On the right shoulder of a pool cleaning robot, between a lamp and the front wheel, a raised pad takes the scuffs that would otherwise reach the lamp. Positions are in mm: x from the centre line (right is negative), y tailward from the front axle, z up from the floor. The hull's crowned skin climbs under the pad from z 169 at y −45 to z 186 at y 41. It offers two flat seats in 6.6 sockets, at (−105, −16, 176) and (−105, 22, 182), with access from inside the hull. Each seat is 2.5 thick and has a 3.2 hole for a 2.9 × 9.5 tapping screw. The lamp's edge is at x −81.5 and its top at about z 188. Behind the pad the lid's front edge runs from y 54 to y 69, with its top at about z 193.5. The robot cleans tail first, and goes nose first only to turn at a wall. Expect sun, chlorine and rubbing on steps and ladders. Yearly need: 30,000.

To meet an obstacle before the lamp does, the pad must stand clearly above z 188. Its crest rises to about z 199, some 11 mm higher, and falls away toward the nose so that it rides over edges instead of catching them when the robot turns. In the cleaning runs the tail leads. There the crest falls to about z 193 and ends in a blunt face nearly 7 mm high. The lid goes before it and stands slightly higher, so a straight edge slides from lid to pad; only something thin enough to dip into the gap between them can catch.

It is a hollow ASA moulding with a 2.2 mm wall. A solid block of this height would sink and cool slowly. The body is 18 mm wide and some 86 mm long, with flanks that lean inward and a 2 mm round along the top. All of it draws straight off the core.

Two 5.8 mm bosses inside reach down to the hull's seats and take screws from within, so nothing shows outside. The underside follows the skin with a 0.2 mm gap, which leaves the bosses to carry the load. A low tab spreads outward on the wheel side, and a shallow 8 × 10 mm recess marks the rear of the crest.

The model, in build123d:

```python
"""Right pad."""

import functools
import math
from build123d import *

TRIM = 2.2  # wall of the trim pieces
DRAFT = 1
GAP = 0.2  # between trim and the skin that it lies on
NOSE_Y = -63
PAD_X, PAD_SCREW_YS = 105, (-16, 22)
PAD_CREST = [(-48, 166), (-39, 182), (-25, 193), (-7, 198.5), (15, 198.5), (45, 192)]


def oblong(length, width, r=0.0, x=0.0, y=0.0):
    return [(x + a * length / 2, y + b * width / 2, r) for a, b in ((1, -1), (1, 1), (-1, 1), (-1, -1))]


def shrunk(points, inset, least=0.3):
    """A counter-clockwise outline (x, y, corner radius) with its sides moved in by one size, or by one for each side; no round corner gets tighter than least."""
    out, count = [], len(points)
    inset = inset if isinstance(inset, list) else [inset] * count
    for k, p in enumerate(points):
        here = Vector(*p[:2])
        a, b = (here - Vector(*points[k - 1][:2])).normalized(), (Vector(*points[(k + 1) % count][:2]) - here).normalized()
        turn = a.cross(b).Z
        spot = here + (b * inset[k - 1] - a * inset[k]) / turn
        r = p[2] if len(p) > 2 else 0
        out.append((spot.X, spot.Y, r and max(r - math.copysign(1, turn) * (inset[k - 1] + inset[k]) / 2, least)))
    return out


def outline(points, z=0.0):
    """A closed wire at height z through corners (x, y, radius)."""
    corners, edges = [], []
    for k, p in enumerate(points):
        here = Vector(p[0], p[1], z)
        a, b = ((Vector(q[0], q[1], z) - here).normalized() for q in (points[k - 1], points[(k + 1) % len(points)]))
        r, half = p[2] if len(p) > 2 else 0, math.acos(a.dot(b)) / 2
        corners.append((here + a * (r / math.tan(half)), here + (a + b).normalized() * (r / math.sin(half) - r), here + b * (r / math.tan(half)), r))
    for (a, mid, b, r), after in zip(corners, corners[1:] + corners[:1]):
        if r:
            edges.append(Edge.make_three_point_arc(a, mid, b))
        edges.append(Edge.make_line(b, after[0]))
    return Wire(edges)


def stack(*rings):
    """A solid with straight sides through outlines, each given as (corners, z)."""
    return Solid.make_loft([outline(*ring) for ring in rings], ruled=True)


def taper(points, z0, z1, draft=DRAFT, inset=0.0):
    """A prism from the outline at z0 that narrows toward z1."""
    if not draft:
        return Solid.extrude(Face(outline(shrunk(points, inset), z0)), (0, 0, z1 - z0))
    return stack((shrunk(points, inset), z0), (shrunk(points, inset + abs(z1 - z0) * math.tan(math.radians(draft))), z1))


def post(x, y, z0, z1, d, draft=0.0):
    """A round post, d across at z0, that narrows toward z1; a negative draft widens it."""
    at, h = Plane((x, y, z0), x_dir=(1, 0, 0), z_dir=(0, 0, math.copysign(1, z1 - z0))), abs(z1 - z0)
    return Solid.make_cone(d / 2, d / 2 - h * math.tan(math.radians(draft)), h, at) if draft else Solid.make_cylinder(d / 2, h, at)


def pilot(x, y, z0, z1, d):
    """The hole for a tapping screw, d across a little way in."""
    return post(x, y, z0, z1, d + 0.1, 0.6)


def slab(curve, corners, x0, x1):
    """A side view (y, z), a smooth curve closed by straight lines through corners, drawn out from x0 to x1."""
    curve, corners = [[Vector(x0, *p) for p in points] for points in (curve, corners)]
    path = [curve[-1], *corners, curve[0]]
    return Solid.extrude(Face(Wire([Edge.make_spline(curve), *(Edge.make_line(p, q) for p, q in zip(path, path[1:]))])), (x1 - x0, 0, 0))


def height(x, y):
    """The top of the shell: a falling nose and tail, a crown across, a hollow beside the lamps, a hump over each front wheel and a ridge along each flank."""
    bell = lambda v: math.exp(-v * v)
    spine = 191 - 33 * math.exp(-(y - NOSE_Y) / 28) - 8.5 * (max(y - 110, 0) / 162) ** 2
    hump, ridge = 17 * bell((abs(x) - 180) / 44) * bell((y + 8) / 62), 11 * bell((abs(x) - 172 - 0.1 * y) / 32) * bell((y - 135) / 105)
    return spine - 10.5 * (x / 170) ** 2 - 3 * bell((abs(x) - 92) / 40) * bell((y + 15) / 45) + hump + ridge


@functools.cache
def deck(rise=0.0):
    """All that lies under the top of the shell, when this is raised square to itself."""
    def spot(x, y):
        normal = Vector(height(x - 0.5, y) - height(x + 0.5, y), height(x, y - 0.5) - height(x, y + 0.5), 1).normalized()
        return Vector(x, y, height(x, y)) + normal * rise
    grid = [[spot(15 * i, -80 + 425 * (j / 30) ** 1.5) for j in range(31)] for i in range(-15, 16)]
    return Solid.extrude(Face.make_surface_from_array_of_points(grid, tol=0.02, min_deg=3), (0, 0, -170))


def seat(x, y):
    """Height of the flat seat that the shell gives to a boss of a trim piece."""
    return round(height(x, y)) - 3


def pad_body(inset=0.0):
    plan = [(PAD_X + 5.5, -45, 2), (PAD_X + 9, -25, 40), (PAD_X + 9, 41, 3), (PAD_X - 9, 41, 3), (PAD_X - 9, -25, 40), (PAD_X - 5.5, -45, 2)]
    sides = stack((shrunk(plan, inset - 1), 162), (shrunk(plan, [inset + k for k in (1.8, 1.8, -0.4, 1.8, 1.8, 1.8)]), 202))
    body = (sides & slab([(y + inset * 0.6 * (y < -20), z - inset) for y, z in PAD_CREST], [(45, 160), (-48, 160)], 80, 130)).solid()
    return body if inset else body.fillet(2, max(body.faces(), key=lambda f: f.center().Z).edges())


def make_left_pad():
    with BuildPart() as pad:
        add(pad_body())
        add(taper([(PAD_X + 6, -20), (PAD_X + 18, -13, 2), (PAD_X + 18, 5, 2), (PAD_X + 6, 10)], 170, 195, 3) & deck(3.6))
        add([pad_body(TRIM), deck(GAP), taper(oblong(8, 10, 1.5, PAD_X, 31.5), 190, 202, -3).cut(pad_body(0.8))], mode=Mode.SUBTRACT)
        add([post(PAD_X, y, seat(PAD_X, y), 202, 5.8, -0.6) & pad_body(TRIM / 2) for y in PAD_SCREW_YS])
        add([pilot(PAD_X, y, seat(PAD_X, y), 202, 2.3) & pad_body(TRIM + 0.3) for y in PAD_SCREW_YS], mode=Mode.SUBTRACT)
    return pad.part


with BuildPart() as pad:
    add(make_left_pad().mirror(Plane.YZ))

result = pad.part
```
